Intermediate gear between a pool robot's wheel and its brush.

- Datum: the idler's own axis; axial sizes from its inner face.
- Wheel gear: 30 teeth, module 2, 20 degrees, profile shift -0.3, axis 42 mm away. Its teeth thin toward the inner face, by 0.55 degrees a flank.
- Brush gear: 12 teeth, shift +0.3, axis 25.1 mm away, 12 mm wide. Its teeth thin toward the outer face, by as much.
- Fixed pin of glass-filled polypropylene: 14 mm at the inner face, tapering to 13.8 mm at 9 mm, then an 8 mm neck to 12.3 mm. A shoulder lies 0.2 mm behind the inner face; an 11 mm washer closes the end of the neck.
- Speed 70 rpm, both ways. The brush takes 0.3 N m; if it jams, the teeth see 180 N.
- Runs open in pool water with sand, never greased.
- Yearly need: 40,000.

The 42 mm centres and the 30-tooth gear leave 12 teeth. A gear that small would be undercut, so it has a profile shift of +0.3, which also suits the 25.1 mm to the brush gear. The teeth are thinned by 0.1 mm at the inner face and, with the draft, by 0.33 mm at the outer, so that sand can pass. This leaves 0.54 mm of backlash to the wheel gear, whose draft runs the other way. To the brush gear, whose draft runs the same way, it is 0.26 mm at the inner face and 0.74 mm at the outer; a coarse grain can pinch at the inner end, which the sand test must show too.

A jam decides the material: 180 N / (12 x 2 x 0.245) = 31 MPa at the root, if the whole width bears. Against the brush gear the like drafts put the load on the inner ends; on half the width it is 61 MPa. Sharp corners at the roots could raise that to about 1.8 x 61 = 110 MPa, too near the 130 MPa or so at which PBT with 30% glass breaks. So the roots are rounded to 0.4 mm, which ends 0.2 mm short of the brush gear's tips; the peak is then about 1.5 x 61 = 92 MPa, which glass-filled PBT carries. It also hardly swells in water. The teeth are 12 mm wide, like the brush gear's.

The bore is stepped like the pin. It has about 0.4 mm of play on the 14 mm part, for sand and water, and narrows to 8.6 mm round the neck, so the 11 mm washer holds the gear. End play is 0.5 mm.

The gear is injection moulded: the cavity forms the teeth, the core the bore, both with draft except for the 2.5 mm of bore round the neck, which is straight. Glass against the pin may wear it, which a sand test must show.

The model, in CadQuery:

```python
"""Idler gear about Z, with its inner face at z = 0."""

from math import acos, cos, degrees, hypot, pi, radians, sin, tan
import cadquery as cq

MODULE, PRESSURE_ANGLE, BACKLASH, SHIFT = 2, 20, 0.4, 0.3
ROOT_R = 0.4  # rounds the corners at the teeth's roots
PINION_TEETH = 12
GEAR_WIDTH = 12
IDLER_PIN, IDLER_NECK, IDLER_STEP = 14, 8, 8.5


def polar(r, angle):
    return r * cos(radians(angle)), r * sin(radians(angle))


def lean(height, angle):
    return abs(height) * tan(radians(angle))


def turned(profile):
    """Revolves the points (r, z) about Z."""
    return cq.Workplane("XZ").polyline(profile).close().revolve(360, (0, 0, 0), (0, 1, 0))


def teeth(count, shift, z0, z1):
    """Involute teeth, widest at z0, with draft toward z1; one points along +X."""
    angle, pitch = radians(PRESSURE_ANGLE), MODULE * count / 2
    base = pitch * cos(angle)
    involute = lambda a: tan(a) - a
    outlines = []
    for z, thin in ((z0, 0), (z1, lean(z1 - z0, 0.55))):
        root, tip = pitch - (1.25 - shift) * MODULE - thin, pitch + (1 + shift) * MODULE - 0.1 - thin
        width = MODULE * (pi / 2 + 2 * shift * tan(angle)) - BACKLASH / 2 + 0.1 - 2 * thin
        half = lambda r: degrees(width / 2 / pitch + involute(angle) - involute(acos(min(base / r, 1))))
        low = max(base, root + 0.5)
        radii = (low, (2 * low + tip) / 3, tip)
        foot = half(low) + degrees(0.25 / root)
        outline = cq.Workplane("XY", origin=(0, 0, z)).moveTo(*polar(root, -foot))
        for k in range(count):
            at = k * 360 / count
            rise, fall = ([polar(r, at + way * half(r)) for r in radii] for way in (-1, 1))
            outline = (
                outline.lineTo(*rise[0])
                .threePointArc(rise[1], rise[2])
                .lineTo(*fall[2])
                .threePointArc(fall[1], fall[0])
                .lineTo(*polar(root, at + foot))
                .lineTo(*polar(root, at + 360 / count - foot))
            )
        wire = outline.close().val()
        corners = [v for v in wire.Vertices() if hypot(v.X, v.Y) < root + 0.1]
        outlines.append(wire.fillet2D(ROOT_R, corners))
    return cq.Workplane(obj=cq.Solid.makeLoft(outlines, True))


pin, neck = IDLER_PIN / 2 + 0.12, IDLER_NECK / 2 + 0.3
bore = turned([(0, 0), (pin + 0.4, 0), (pin + 0.09, 0.4), (pin, IDLER_STEP + 1), (neck, IDLER_STEP + 1), (neck, GEAR_WIDTH), (0, GEAR_WIDTH)])

result = teeth(PINION_TEETH, SHIFT, 0, GEAR_WIDTH).cut(bore)
```
